This plate carries a crawler's hydraulic travel drive. It is welded at its front to the rear face of a 35 mm bulkhead, 250 mm ahead of the sprocket's axis, which is your datum. The seam is bevelled and welded right through. The bulkhead is notched for the last roller: from 73 mm below the axis downward, it has steel only from 90 mm inboard of the track's middle inward.

The drive has a 210 mm spigot, a 280 mm mounting face and 12 × M14 threads on a 244 mm circle, the first 15° off the line to the bulkhead. That face must sit 78 mm inboard of the track's middle, square to the track once everything is welded. The chain's links reach out to 61 mm from the middle. A guard of 160 mm outer radius is welded to your inboard face; its sides close in to 128 mm above and below the axis at the bulkhead.

The drive turns with 11,700 Nm, and the chain pulls 51 kN along the track's middle, in both directions of travel. Mud and stones are normal. Our lathes stop at 250 mm across. Make 240 a year.

The chain pulls well to one side of the plate, so bending decides its thickness. At 35 mm its middle lies 92 mm from the chain, which gives 51 × 0.092 = 4.7 kNm. Where it meets the bulkhead the plate is 272 mm high, but beside the roller's notch the lowest 63 mm is backed over only 20 mm of its thickness. Counting just the 209 mm above, the stress is 4.7e6 / (209 × 35² / 6) = 110 MPa. The pull passes 31.5 mm below the middle of that height, so with the torque it bends the plate edgewise with up to 11.7 + 51 × 0.0315 = 13.3 kNm. That adds 13.3e6 / (35 × 209² / 6) = 52 MPa at the corners, and the straight pull 51,000 / (209 × 35) = 7 MPa. The sum is 169 MPa, about half the 345 MPa at which S355 of this thickness yields.

It is plasma-cut from S355 with stock left on. Welding would pull a finished seat out of true, so the 210 mm bore, the seat and the screw holes are milled in one set-up afterwards. The seat is 284 mm across and sunk 3 mm, which leaves 32 mm under the screws. Four 9 mm holes near the bulkhead hold the work down.

Twelve 15.5 mm holes take the M14 screws; the torque puts 11,700 / 0.122 / 12 = 8 kN on each. The rear edge is rounded at 168 mm radius, an 8 mm ledge outside the guard for its weld.

CAD program (build123d, mm):

```python
"""Drive flange. The z axis is the sprocket's and points outboard; the bulkhead lies toward -x.
z = 0 is the plate's inboard face, 110 mm inboard of the track's middle, from which FLANGE_BACK and FLANGE_FACE count."""

from math import asin, atan2, cos, degrees, hypot, pi, radians, sin, tan
from build123d import *

PITCH = 135
SEAT = 30
SHOE_T = 8
GROUSER_H = 16
PIN_Z = GROUSER_H + SHOE_T + SEAT
TEETH = 21  # two to a pitch
PITCH_R = PITCH / 2 / sin(2 * pi / TEETH)
SPROCKET = (1180, PIN_Z + PITCH_R)
TAIL_Y = 895
BULKHEAD_T = 35
FLANGE_T, FLANGE_BACK, FLANGE_FACE, FLANGE_R = 35, -110, -78, 168  # the drive's seat is sunk in the plate after welding
FLANGE_TOOLING = [(x, y) for x in (-150, -215) for y in (-80, 80)]  # it is screwed down here to be machined
GUARD_R = 160
GUARD_MOUTH = 128
TOOLING_HOLE = 9
DRIVE_SPIGOT_D, DRIVE_PCD, DRIVE_SCREWS, M14_HOLE = 210, 244, 12, 15.5  # an 8 t travel drive's face to the frame: spigot 210, 12 x M14 on 244
DRIVE_SEAT_D = 284
ON_BASE = (Align.CENTER, Align.CENTER, Align.MIN)
HANGING = (Align.CENTER, Align.CENTER, Align.MAX)


def polar(r, angle):
    return r * cos(radians(angle)), r * sin(radians(angle))


def bolt_circle(pcd, count, start=0):
    return [polar(pcd / 2, start + 360 * k / count) for k in range(count)]


HOUSING_FRONT = TAIL_Y + BULKHEAD_T - SPROCKET[0]  # the bulkhead's back, from the sprocket's axis
GUARD_FLARE = degrees(asin(GUARD_R / hypot(HOUSING_FRONT, GUARD_MOUTH)) - atan2(GUARD_MOUTH, -HOUSING_FRONT))
DRIVE_SEAT_Z = FLANGE_FACE - FLANGE_BACK


def housing_outline(r, front):
    """Round about the sprocket's axis, with straight sides that close in toward the bulkhead."""
    x, y = polar(r, 90 + GUARD_FLARE)
    half = y - (x - front) * tan(radians(GUARD_FLARE))
    with BuildSketch() as sketch:
        with BuildLine():
            ThreePointArc((x, -y), (r, 0), (x, y))
            Polyline((x, y), (front, half), (front, -half), (x, -y))
        make_face()
    return sketch.sketch


def drive_screws():
    return bolt_circle(DRIVE_PCD, DRIVE_SCREWS, 180 / DRIVE_SCREWS)


with BuildPart() as flange:
    extrude(housing_outline(FLANGE_R, HOUSING_FRONT), FLANGE_T, dir=(0, 0, 1))
    Hole(DRIVE_SPIGOT_D / 2)
    with Locations((0, 0, DRIVE_SEAT_Z)):
        Cylinder(DRIVE_SEAT_D / 2, FLANGE_T, align=ON_BASE, mode=Mode.SUBTRACT)
        Cone(DRIVE_SPIGOT_D / 2, DRIVE_SPIGOT_D / 2 + 1, 1, align=HANGING, mode=Mode.SUBTRACT)
    with Locations(*drive_screws()):
        Hole(M14_HOLE / 2)
    with Locations(*FLANGE_TOOLING):
        Hole(TOOLING_HOLE / 2)

result = flange.part
```
